Two cylinder rods drive one plate, and they are never perfectly parallel to its guide. At each rod we want a spacer that passes thrust to the plate but lets it shift.

Datum is the plate's rear face, on the rod's axis. The plate is 10 mm thick here, with a 9 mm hole. Behind it comes the rod's end, a flat face 7.2 mm in diameter with an M5 thread. In front, a 14 mm screw head is drawn tight against the spacer by an M5 shank that passes through it. The plate must keep 0.5 mm of radial and 0.15 mm of axial play.

Push is 220 N per rod, pull 185 N. Behind the plate there is 3 mm of free depth, and a neighbouring bumper's edge lies 10.5 mm from the axis. Quantity: 6,000 a year.

The screw must be tight while the plate stays loose, so the spacer's length decides the play. An 8 mm sleeve, 10.15 mm long, passes through the 10 mm plate: the head seats on the sleeve and leaves 0.15 mm. In the 9 mm hole the sleeve has 0.5 mm all round.

A flange at the rear, 15 mm in diameter and 1.5 mm thick, takes the push. It bears on 113 mm² of plate, so 220 N gives 1.9 MPa, low enough for it to slide without digging in. It uses half of the free depth and stays clear of the bumper even when the plate has shifted.

The 5.1 mm bore fits closely round the M5 shank and keeps the collar central on the rod. It is a plain turned part in 303 stainless, which cuts freely and needs no plating; the sleeve's end and the flange's front shoulder are faced in one chucking, which sets the critical length, and parting off behind the flange sets only its thickness.

The part in CadQuery (millimetres):

```python
"""Floating collar."""

import cadquery as cq

PLATE_T = 16
FLOAT_WELL_DEPTH = 6
COLLAR_D, COLLAR_T, SLEEVE_D, COLLAR_BORE, FLOAT = 15, 1.5, 8, 5.1, 0.15
SLEEVE_L = PLATE_T - FLOAT_WELL_DEPTH + FLOAT


def turned(outline):
    """The half section of a round piece, from (diameter, z) corners."""
    return cq.Workplane("XZ").polyline([(d / 2, z) for d, z in outline]).close()


COLLAR_OUTLINE = [(SLEEVE_D - 0.6, -SLEEVE_L), (SLEEVE_D, 0.3 - SLEEVE_L), (SLEEVE_D, 0), (COLLAR_D, 0), (COLLAR_D, COLLAR_T - 0.3), (COLLAR_D - 0.6, COLLAR_T)]

result = turned([(COLLAR_BORE, -SLEEVE_L), *COLLAR_OUTLINE, (COLLAR_BORE, COLLAR_T)]).revolve(360, (0, 0, 0), (0, 1, 0))
```
